A 5:1 reduction drives our solar rover, and this is its small gear; 20,000 a year, with use in other kits likely.

It sits on a plain 2 mm motor shaft that ends 8 mm from the motor's front face; a boss takes up the first 1.2 mm. It meets an acetal gear of 50 teeth, module 0.5, 20°, at 15.15 mm centres. That gear is 1.5 mm wide, its teeth are thinned by 0.11 mm, its near face is 7.25 mm from the motor's face, and it floats 0.6 mm each way. A frame wall stands 16.8 mm from the motor's face. The motor stalls at 1.3 mN m and runs at up to 2,330 rpm, dry. The centres can come 0.1 mm closer, or 0.2 mm wider as the axle drops in its holes, so leave some backlash. The part must stop at the right place on the shaft without measuring.

Ten teeth give 5:1. The centres ask for 0.5 × (30 + 0.3) = 15.15 mm, so the teeth are shifted outward by 0.3 module, which also thickens their roots. They are thinned by 0.04 mm, which with the gear's 0.11 mm gives 0.15 mm of backlash; centres 0.1 mm closer take up 0.08 mm of it. The load is only 1.3 / 2.5 = 0.5 N, so moulded nylon is strong enough, and it runs well dry against acetal.

The part is 10 mm long. The first 3 mm, next to the motor, are a plain collar of 6.3 mm. The remaining 7 mm of teeth are short enough to leave one mould insert without draft, and they cover the gear's float with room to spare.

The bore has six flats, 1.91 mm across, that grip the shaft like ribs without splitting the part. After 5.15 mm it steps down to 1.3 mm, and the shaft's end stops there. This sets the collar 2.85 mm from the motor's face.

The part in FreeCAD (millimetres):

```python
"""Pinion: z = 0 is the collar's end, 2.85 mm from the motor's front face, and z points away from the motor.

PINION_X is the place of that end, measured from the middle of the motor's length MOTOR_L.
"""

import FreeCAD as App
import Part
from FreeCAD import Vector
from math import acos, cos, degrees, pi, radians, sin, tan

GEAR_GRIP = 1.91
MOUTH_D, LEAD_IN = 2.5, 0.4
MODULE, PRESSURE_ANGLE = 0.5, 20
PINION_TEETH = 10
PINION_SHIFT = 0.3
PINION_ADDENDUM = 1
DEDENDUM = 1.4
PINION_THINNING = 0.04
PINION_X, PINION_L = 9, 10
PINION_COLLAR = 3  # plain, next to the motor: the teeth are then short enough to leave one insert without draft
PINION_CORE_D = 1.3  # the bore steps down to this, and the end of the motor's shaft stops on the step
MOTOR_L = 12.3
MOTOR_SHAFT_L = 8


def polar(r, angle):
    return Vector(r * cos(radians(angle)), r * sin(radians(angle)), 0)


def gripping_bore(grip, end):
    """Six flats that press on a rod, behind a lead-in."""
    corner_r = grip / 2 / cos(radians(30))
    hexagon = Part.makePolygon([polar(corner_r, k * 60) for k in range(6)] + [polar(corner_r, 0)])
    flats = Part.Face(hexagon).extrude(Vector(0, 0, end))
    return flats.fuse(Part.makeCone(MOUTH_D / 2, MOUTH_D / 2 - LEAD_IN, LEAD_IN))


def gear_outline(teeth, addendum, thinning, shift=0.0):
    """Involute spur teeth, the first one on +x."""
    pitch_r, pressure = MODULE * teeth / 2, radians(PRESSURE_ANGLE)
    base_r, root_r, tip_r = pitch_r * cos(pressure), pitch_r - MODULE * (DEDENDUM - shift), pitch_r + MODULE * (addendum + shift)
    thickness = MODULE * (pi / 2 + 2 * shift * tan(pressure)) - thinning

    def half_angle(r):
        roll = acos(min(base_r / r, 1))
        return degrees(thickness / (2 * pitch_r) + tan(pressure) - pressure - tan(roll) + roll)

    foot_r = root_r + 0.3 * MODULE  # below it the gap ends in a round root
    flank = [base_r, (base_r + tip_r) / 2, tip_r]
    edges = []
    for k in range(teeth):
        middle, following = k * 360 / teeth, (k + 1) * 360 / teeth
        rising = [polar(r, middle - half_angle(r)) for r in flank]
        falling = [polar(r, middle + half_angle(r)) for r in reversed(flank)]
        foot_start = polar(foot_r, middle - half_angle(foot_r))
        foot_end = polar(foot_r, middle + half_angle(foot_r))
        next_foot = polar(foot_r, following - half_angle(foot_r))
        edges += [
            Part.LineSegment(foot_start, rising[0]).toShape(),
            Part.Arc(*rising).toShape(),
            Part.LineSegment(rising[-1], falling[0]).toShape(),
            Part.Arc(*falling).toShape(),
            Part.LineSegment(falling[-1], foot_end).toShape(),
            Part.Arc(foot_end, polar(root_r, (middle + following) / 2), next_foot).toShape(),
        ]
    return Part.Face(Part.Wire(edges))


teeth = gear_outline(PINION_TEETH, PINION_ADDENDUM, PINION_THINNING, PINION_SHIFT)
bore = gripping_bore(GEAR_GRIP, MOTOR_L / 2 + MOTOR_SHAFT_L - PINION_X)
collar = Part.makeCylinder(MODULE * (PINION_TEETH / 2 + PINION_ADDENDUM + PINION_SHIFT), PINION_COLLAR)
toothed = teeth.translated(Vector(0, 0, PINION_COLLAR)).extrude(Vector(0, 0, PINION_L - PINION_COLLAR))
pinion = collar.fuse(toothed)
pinion = pinion.cut(bore)
pinion = pinion.cut(Part.makeCylinder(PINION_CORE_D / 2, PINION_L))

result = pinion
Part.show(result)
```
